- Strengthens a grapple frame's 10 mm side plate where a shell's pivot pin passes through, and gives the pin's locking flag something to hold on to.
- Datum: the pin's axis, on the side plate's outer face.
- Pin: 50 mm, through side plate and pad. The side plate ends in a 40 mm radius about the same axis.
- Flag: 8 mm thick, flat on the pad's outer face, held by one M10 × 20 countersunk screw 42 mm from the axis, toward the frame's middle.
- At the pin's other end a 62 mm washer bears on the same kind of face.
- Load: up to 80 kN from the pin, shared with the side plate, pulling toward the frame's end.
- Mud, grit and knocks from rubble.
- 800 a year.

With 80 kN on it, the bare side plate has (80 − 50) × 10 = 300 mm² beside the bore, so 267 MPa. A 15 mm pad of 32 mm radius adds 14 × 15 = 210 mm² and brings that to 157 MPa. Pressure in the bore falls from 160 to 64 MPa.

The 32 mm radius leaves an 8 mm ledge on the side plate's rounded end for a weld, and just holds the 62 mm washer.

Toward the frame's middle the outline tapers to a 17 mm radius round the flag's screw. Of that M10 × 20 screw, 12 mm is left below the flag, and the 15 mm pad takes all of it.

Laser-cut S355 suits a flat piece that is welded on, and one shape serves both ends of the pin. The M10 is tapped beforehand; the 50 mm bore is finished together with the side plate after welding, so the two can't be out of line.

The part in FreeCAD (millimetres):

```python
"""Pivot pad."""

from math import acos, cos, degrees, radians, sin

import FreeCAD as App
import Part
from FreeCAD import Vector


def polar(radius, angle, centre=(0, 0)):
    return Vector(centre[0] + radius * cos(radians(angle)), centre[1] + radius * sin(radians(angle)), 0)


M10 = (10, 1.5)
PAD_T, PAD_R, PAD_TIP_R, FLAG_ARM = 15, 32, 17, 42
PIVOT_D = 50

UP = Vector(0, 0, 1)

# Both straight sides are tangent to the two end arcs
tip = (FLAG_ARM, 0)
normal = degrees(acos((PAD_R - PAD_TIP_R) / FLAG_ARM))
pad_top, pad_bottom = polar(PAD_R, normal), polar(PAD_R, -normal)
tip_top, tip_bottom = polar(PAD_TIP_R, normal, tip), polar(PAD_TIP_R, -normal, tip)

outline = Part.Wire([
    Part.Arc(pad_top, polar(PAD_R, 180), pad_bottom).toShape(),
    Part.LineSegment(pad_bottom, tip_bottom).toShape(),
    Part.Arc(tip_bottom, polar(PAD_TIP_R, 0, tip), tip_top).toShape(),
    Part.LineSegment(tip_top, pad_top).toShape(),
])

pad = Part.Face(outline).extrude(UP * PAD_T)
pad = pad.cut(Part.makeCylinder(PIVOT_D / 2, PAD_T + 2, Vector(0, 0, -1)))
pad = pad.cut(Part.makeCylinder(M10[0] / 2, PAD_T + 2, Vector(FLAG_ARM, 0, -1)))

result = pad
Part.show(result)
```
